In a 400 V switchboard, one phase must get from the main breaker down to the lowest of three busbars.

Datum: the middle of the breaker's terminal pad, which faces down. "Forward" is toward the operator.
- Pad: 80 mm wide, four M12 threads on a 40 mm square.
- Target: the rear face of the busbar, its joint 195 mm forward and 526 mm down, with four M12 bolts on a 40 mm square.
- The breaker's steel shelf ends 48 mm forward of the datum and reaches down to 160 mm.
- The next busbar's lower edge is 426 mm down, directly above the target bar.
- Neighbouring phases run alongside, 130 mm away sideways.
- 1,443 A continuous; short circuit 50 kA peak.
- 150 a year.

Straight down and forward is barred by the shelf, so the conductor goes round behind it. From the pad it runs 75 mm back, clear of the bolt heads, then down to 464 mm, forward under the next busbar, and down again to its joint. The forward run passes 33 mm below that busbar's edge.

I use 80 × 10 copper bar, cut and bent at three places with 12 mm inside radius. It matches the pad's width and carries 1,443 / 800 = 1.8 A/mm².

In a short circuit, 50 kA peak in two bars 130 mm apart pushes them sideways with 3.8 kN/m. The 80 mm width lies in that direction. Taken as a straight bar with 0.78 m free, this makes 290 N m on 10,700 mm³, or 27 MPa. The bends add twist, so the short circuit is still to be tested. Both joints have four 13.5 mm holes.

The model, in build123d:

```python
"""Dropper L3."""

from functools import cache
from build123d import *

PY = (0, 1, 0)
DOWN = (0, 0, -1)
CLEAR = {3: 3.4, 4: 4.5, 5: 5.5, 6: 6.6, 8: 9, 10: 11, 12: 13.5, 16: 17.5}
RAIL = (80, 45, 6)
SHEET = 2
PHASE_Z = 1470
MAIN_W, MAIN_T, MAIN_R, LAP = 80, 10, 12, [(a, b) for a in (-20, 20) for b in (-20, 20)]  # bar end 80: four holes, 20 and 60 from the end, 40 across
ACB_LAP_Y = 335
ACB_IN = 260
ACB_OUT = 120
SHELF_Z = RAIL[2] + PHASE_Z - ACB_IN
BUS_Y = 130
BUS_Z = (1090, 950, 810)
DROP_Y = 410


def folded(path, t=SHEET, plane=Plane.XY, r=None):
    """Section of a bent sheet along its middle line; the inside radius is one thickness, unless given for all or as a corner's third number."""
    line, radii = [Vector(*p[:2]) for p in path], [p[2] if len(p) > 2 else r or t for p in path]
    ways = [(b - a).normalized() for a, b in zip(line, line[1:])]
    left, right, corners = [], [], []
    for p, inside, a, b in zip(line, radii, [ways[0], *ways], [*ways, ways[-1]]):
        mitre = Vector(-a.Y - b.Y, a.X + b.X) * (t / 2 / (1 + a.dot(b)))
        left.append(p + mitre)
        right.append(p - mitre)
        if abs(turn := a.cross(b).Z) > 1e-6:
            corners += [(left[-1], inside + t * (turn < 0)), (right[-1], inside + t * (turn > 0))]
    with BuildSketch(plane) as section:
        Polygon(*[(p.X, p.Y) for p in right + left[::-1]], align=None)
        for corner, radius in corners:
            fillet(section.vertices().sort_by_distance(corner)[0], radius)
    return section.sketch


def bosses(d, points, along, length, mode=Mode.ADD):
    """Round features that start at the points."""
    with Locations(*[Plane(p, z_dir=along) for p in points]):
        Cylinder(d / 2, length, align=(Align.CENTER, Align.CENTER, Align.MIN), mode=mode)


def holes(d, points, along, depth):
    bosses(d, points, along, depth, Mode.SUBTRACT)


def at_y(y, points):
    return [(x, y, z) for x, z in points]


def at_z(z, points):
    return [(x, y, z) for x, y in points]


def dropper(k):
    """From under the breaker's lower pad down to the back of busbar k."""
    m, back, bus, z = -MAIN_T / 2, DROP_Y - ACB_LAP_Y, BUS_Y + 1.5 * MAIN_T - ACB_LAP_Y, BUS_Z[k] - SHELF_Z - ACB_OUT
    with BuildPart() as part:
        extrude(folded([(-MAIN_W / 2, m), (back, m), (back, z + 62), (bus, z + 62), (bus, z - MAIN_W / 2)], MAIN_T, Plane.YZ, MAIN_R), amount=MAIN_W / 2, both=True)
        holes(CLEAR[12], at_z(0, LAP), DOWN, MAIN_T)
        with Locations((0, bus, z)):
            holes(CLEAR[12], at_y(m, LAP), PY, MAIN_T)
    return part.part


@cache
def make_dropper_l3():
    return dropper(2)


result = make_dropper_l3()
```
